Two of these stand on top of each lift plunger in an autonomous forklift and hold the pin of a chain sheave between them. The lower neighbour is a steel seat 64 mm long; from its top face the pin's axis is 76.1 mm up, and the underside of a steel top plate is 147.6 mm up. The pin is 25 mm in diameter, the sheave is 120 mm in diameter and 45 mm wide, and the pair stands 47 mm apart. A fixed crossbar passes 45 mm in front of the pin's axis. The chain runs off centre, so the more heavily loaded one pushes the pin up with 11.6 kN at the relief pressure. With two sheaves per truck, 1,200 are needed a year.

The force comes up from the seat and goes into the pin, so the metal below the hole is in compression. On the full 64 mm width, 11.6 kN over 610 mm² is only 19 MPa.

Pressure in the hole counts for more: 11,600/(25 × 9.53) = 49 MPa, which S355 takes easily. So 9.5 mm plate is enough.

The part is a plain rectangle, 64 × 147.6 mm. It is as long as the seat, and its edge stays 13 mm clear of the crossbar.

At 1,200 a year, a laser-cut blank without bends keeps the work low. Welding would pull finished holes out of line, and the sheave has only 1 mm on each side. So the two 25 mm holes of a pair are reamed together after welding. A blank cut at 25 mm would leave the reamer nothing to true. The laser therefore cuts the hole at 23 mm, which leaves 1 mm all round, and the pair is bored in line before reaming. The model shows the blank.

The model, in CadQuery:

```python
"""Sheave cheek, drawn flat: y is the height above the floor with the mast lowered, and the seat's top face lies at y = 1463.88."""

import cadquery as cq

T10 = 9.53
T16 = 15.88
INNER_TOP = 1621
SHEAVE_Z = 1540
SHEAVE_BEARING = (25, 62, 25.4)
BORE_STOCK = 2  # left on the hole's diameter; the welded pair is bored in line and reamed to 25
CLEVIS_W = 64
SEAT_Z = 1448

cheek = (
    cq.Workplane("XY")
    .moveTo(-CLEVIS_W / 2, SEAT_Z + T16)
    .lineTo(CLEVIS_W / 2, SEAT_Z + T16)
    .lineTo(CLEVIS_W / 2, INNER_TOP - T10)
    .lineTo(-CLEVIS_W / 2, INNER_TOP - T10)
    .close()
    .moveTo(0, SHEAVE_Z)
    .circle((SHEAVE_BEARING[0] - BORE_STOCK) / 2)
    .extrude(T10)
)

result = cheek
```
